- The fixed lower guide for a surgical needle. It grips a replaceable bush and keeps it in line with a second guide above.
- Datum: the needle's axis, and the flat end face of the carrier's leg, square to that axis. The holder hangs below this face.
- Leg, measured from the needle: 6.5 to 22.5 mm across, 6 to 19 mm down. It has an M4 thread at (17, −12.5) and takes two 2 mm dowels at (10.5, −16) and (10.5, −9).
- Behind the holder, a lip of the upper guide's slider must pass freely. It starts 7.5 mm across from the needle, and lies 5.5 to 11 mm up.
- Bush: 7.985 mm across, 13.5 mm long under a 10 mm flange that rests on top. Its lower end must stand out for a finger to push.
- Gloved fingers tighten and free the bush with an M4 knob, 11.5 mm long under its head, without tools.
- Payload 5 N. The holder is sterilised with the guide.
- 20 a year.

Alignment decides the build: bore and mounting face must be square, so both are machined on one block of 6061-T6, 12 mm thick. The bush then stands out 1.5 mm below.

The bore is reamed to 8 mm. A 1 mm slit runs from the open end through it and stops 5 mm short of the far edge. That bridge joins the jaws, but they bend mostly in the thinner walls beside the bore, 3.5 mm in front and behind. The knob pulls 23 mm from the bridge and the bush sits 8.5 mm from it, so the bush feels about 2.7 times the knob's force. The front jaw has a 4.5 mm clearance hole, the rear one an M4 thread.

Walls and bridge are sized for a knob that is tightened without a bush. A rear wall of 2 mm would then bend for good at about 150 N, or 0.12 N m at the knob, and fingers can give 0.3 N m, or 375 N. In walls of 3.5 mm that puts about 225 MPa, against the alloy's 276, and the knob still has 3.5 mm of thread in the rear jaw. The rear wall runs straight only as far as the bore reaches, 4 mm up from the needle, or it would rub on the slider's lip. From there it slopes back by 1.5 mm at 45 degrees, and clears the lip by 1 mm. A square step would leave only 3.2 mm between its corner and the bore, with about 320 MPa; the slope leaves 4.1 mm, and less stress than beside the bore. The same 375 N would put over 280 MPa in a 4 mm bridge, but puts only 180 in one of 5 mm.

A foot beside the jaws lies against the leg. An M4 screw in a 4 mm deep counterbore holds it. The two dowel holes go right through, so the leg's holes can be reamed through them once the holder is lined up with the upper guide. Its outer corners are rounded by 1.5 mm for gloves, and the holder is anodised. Sharp edges could cut a glove, so those of both flat faces, of the bore's ends and of the slit's mouth are broken by 0.4 mm. Bore and dowel holes are plugged for the anodising: a coat of 10 µm would narrow them by about 0.01 mm, and the bush has only 0.015 mm of play.

The part in CadQuery (millimetres):

```python
"""Guide holder. x runs up the needle, whose axis is at y = -14.5, z = 112; the leg's end face is at x = -33.5. The brief's "across" is +y, and its "down" from the needle is -z."""

import cadquery as cq

EDGE = 0.4  # broken edges
PITCHES = {1.6: 0.35, 2: 0.4, 2.5: 0.45, 3: 0.5, 4: 0.7, 5: 0.8, 6: 1, 16: 1.5}
CLEARANCE = {1.6: 1.8, 2: 2.4, 2.5: 2.9, 3: 3.4, 4: 4.5, 5: 5.5, 6: 6.6}
DOWEL_D = 2

BLOCK_W = 80
WEB_START = 106
CARRIER_T = 16
LEG_END = -33.5
CARRIER_CORNER = 2.2
NEEDLE_Y, NEEDLE_Z, HOLDER_FRONT, HOLDER_BACK, HOLDER_BORE, HOLDER_SLIT = -14.5, 112, -22, -8.5, 8, 1  # the bore for the bush is 8 H7
HOLDER_WALL_BACK, HOLDER_WALL_END = -7, 116  # the rear wall beside the bore; from its end it slopes back at 45 degrees, clear of the slider's lip
HOLDER_T, HOLDER_Z, HOLDER_END, HOLDER_KNOB_Z, HOLDER_SLIT_END = 12, 91, 123, 97.5, 118
FOOT_SCREW, FOOT_DOWELS = (2.5, 99.5), [(-4, 96), (-4, 103)]  # y and z in the end of the carrier's leg
HOLDER_X = LEG_END - HOLDER_T / 2

# y, z and radius of each corner
HOLDER_CORNERS = [
    (HOLDER_FRONT, HOLDER_Z, 1.5),
    (CARRIER_T / 2, HOLDER_Z, 1.5),
    (CARRIER_T / 2, WEB_START, 1.5),
    (HOLDER_WALL_BACK, WEB_START, CARRIER_CORNER),
    (HOLDER_WALL_BACK, HOLDER_WALL_END, 1.5),
    (HOLDER_BACK, HOLDER_WALL_END + HOLDER_WALL_BACK - HOLDER_BACK, CARRIER_CORNER),
    (HOLDER_BACK, HOLDER_END, 1.5),
    (HOLDER_FRONT, HOLDER_END, 1.5),
]
MOUTH = HOLDER_SLIT / 2 + EDGE
MOUTH_CORNERS = [(NEEDLE_Y - 2 * MOUTH, HOLDER_Z - MOUTH), (NEEDLE_Y, HOLDER_Z + MOUTH), (NEEDLE_Y + 2 * MOUTH, HOLDER_Z - MOUTH)]  # a vee that breaks the edges of the slit's mouth

holder = (
    cq.Workplane("YZ", origin=(LEG_END, 0, 0))
    .polyline([(y, z) for y, z, _ in HOLDER_CORNERS])
    .close()
    .extrude(-HOLDER_T)
)
for y, z, radius in HOLDER_CORNERS:
    holder = holder.edges(cq.selectors.NearestToPointSelector((HOLDER_X, y, z))).fillet(radius)

slit = cq.Workplane("XY", origin=(0, NEEDLE_Y, HOLDER_Z)).box(
    2 * BLOCK_W, HOLDER_SLIT, HOLDER_SLIT_END - HOLDER_Z, centered=(True, True, False)
)
holder = holder.cut(slit)

# Knob screw: clearance in front of the slit, thread behind it
thread_plane = cq.Workplane("XZ", origin=(HOLDER_X, NEEDLE_Y, HOLDER_KNOB_Z))
thread = thread_plane.circle(4 / 2).extrude(-7)
tap_drill = thread_plane.circle((4 - PITCHES[4]) / 2).extrude(-(7 + 2.5 * PITCHES[4]), combine=False)
holder = (
    holder.faces("<Y")
    .workplane(origin=(HOLDER_X, HOLDER_FRONT, HOLDER_KNOB_Z))
    .hole(CLEARANCE[4], NEEDLE_Y - HOLDER_FRONT)
    .cut(thread)
    .cut(tap_drill)
)

# Foot screw and dowels
holder = (
    holder.faces("<X")
    .workplane(origin=(LEG_END - HOLDER_T, *FOOT_SCREW))
    .cboreHole(CLEARANCE[4], 7.5, 4)
    .faces(">X")
    .workplane(origin=(LEG_END, 0, 0))
    .pushPoints(FOOT_DOWELS)
    .hole(DOWEL_D + 0.02)
)

holder = holder.faces("<X or >X").edges().chamfer(EDGE)  # all edges of both flat faces; the bore follows with its own
holder = holder.cut(cq.Workplane("YZ").polyline(MOUTH_CORNERS).close().extrude(BLOCK_W, both=True))

# A countersink breaks the bore's edge at both ends
holder = (
    holder.faces(">X")
    .workplane(origin=(LEG_END, NEEDLE_Y, NEEDLE_Z))
    .cskHole(HOLDER_BORE, HOLDER_BORE + 2 * EDGE, 90)
    .faces("<X")
    .workplane(origin=(LEG_END - HOLDER_T, NEEDLE_Y, NEEDLE_Z))
    .cskHole(HOLDER_BORE - 1, HOLDER_BORE + 2 * EDGE, 90, depth=EDGE)
)

result = holder
```
